- Upper end of a throwaway filter cartridge. It joins the cartridge to the housing's lid and lets the gas in.
- Datum: the lid's flat seat, 52 mm across, facing down.
- In the lid, going up: recess 43.6 mm wide and 2.3 mm deep for a 36 x 3 O-ring; M36 x 1.5 thread from 4 to 15 mm.
- To be joined below, for good and gas-tight: a pleated tube, 72 mm outside and 48 mm inside, and a steel cage round it, 73.2 mm outside. A felt sleeve on the cage begins 6 mm from their ends.
- Gas passage at least 24 mm across.
- Clogged, 0.6 bar inside: 244 N pull from the cage, 72 N on the thread.
- Oil mist at 80 °C. Changed by hand once a year.
- 2,000 a year, plus replacements.

Thrown away yearly, it has to be cheap, and it carries a thread, a seat and a potting channel: one moulding in PA6-GF30, which stands oil at 80 °C.

The plate is 2.5 mm thick and stops on the lid, so hand torque never decides the O-ring's 23 % squeeze. The spigot is 12 mm long with a 1 mm lead. Its thread starts 2.3 mm from the plate, so the two splits that form it leave no parting line where the O-ring seals.

On the other side two lips, 6 mm high, make the channel, which is filled with epoxy. The outer one clears the cage by 0.2 mm and centres it. The inner one leaves 0.6 mm for epoxy.

The bore narrows from 30 to 29.5 mm with the draft, and leaves a spigot wall of about 3 mm, of which the thread takes about 1 mm.

The part in build123d (millimetres):

```python
"""Top cap. Drawn channel up; it is fitted the other way up, screwed into the lid until the plate seats."""

from math import radians, tan
from build123d import *

SEAT_THREAD = 36
TUBE_D = 72
TUBE_BORE = 48
CAGE_T = 0.6
CAGE_D = TUBE_D + 2 * CAGE_T
CAP_T, CAP_LIP, CAP_LIP_H, CAP_DRAFT, CAP_R = 2.5, 2, 6, 1, 0.6
CAP_PLAY, GLUE = 0.2, 0.6  # the outer lip centres the cage; room for epoxy at the inner one
CAP_D, CAP_LIP_BORE = CAGE_D + 2 * (CAP_PLAY + CAP_LIP), TUBE_BORE - 2 * (GLUE + CAP_LIP)
SPIGOT_H, SPIGOT_WALL, SPIGOT_LEAD = 12, 3, 1
DOWN = (Align.CENTER, Align.CENTER, Align.MAX)


def slant(angle):
    return tan(radians(angle))


def lip(bore, wall, height, z=0):
    """A drafted ring that stands on z; a negative height hangs from it."""
    lean = abs(height) * slant(CAP_DRAFT)
    r = bore / 2
    with BuildPart() as part:
        with BuildSketch(Plane.XZ):
            Polygon((r, z), (r + wall, z), (r + wall - lean, z + height), (r + lean, z + height), align=None)
        revolve()
    return part.part


def cap():
    """A plate under z = 0 with a potting channel for tube and cage above it."""
    with BuildPart() as part:
        Cone(CAP_D / 2 - CAP_T * slant(CAP_DRAFT), CAP_D / 2, CAP_T, align=DOWN)
        add([lip(CAP_D - 2 * CAP_LIP, CAP_LIP, CAP_LIP_H), lip(CAP_LIP_BORE, CAP_LIP, CAP_LIP_H)])
        fillet(part.edges().filter_by_position(Axis.Z, 0, 0).filter_by(GeomType.CIRCLE).sort_by(SortBy.RADIUS)[:2], CAP_R)
    return part.part


bore, length = SEAT_THREAD - 2 * SPIGOT_WALL, CAP_T + SPIGOT_H
with BuildPart() as part:
    add(cap())
    Cylinder(SEAT_THREAD / 2, length, align=DOWN)
    fillet(part.edges().filter_by_position(Axis.Z, -CAP_T, -CAP_T).sort_by(SortBy.RADIUS)[0], CAP_R)
    chamfer(part.edges().sort_by(Axis.Z)[0], SPIGOT_LEAD)
    Cone(bore / 2, bore / 2 - length * slant(CAP_DRAFT), length, align=DOWN, mode=Mode.SUBTRACT)

result = part.part
```
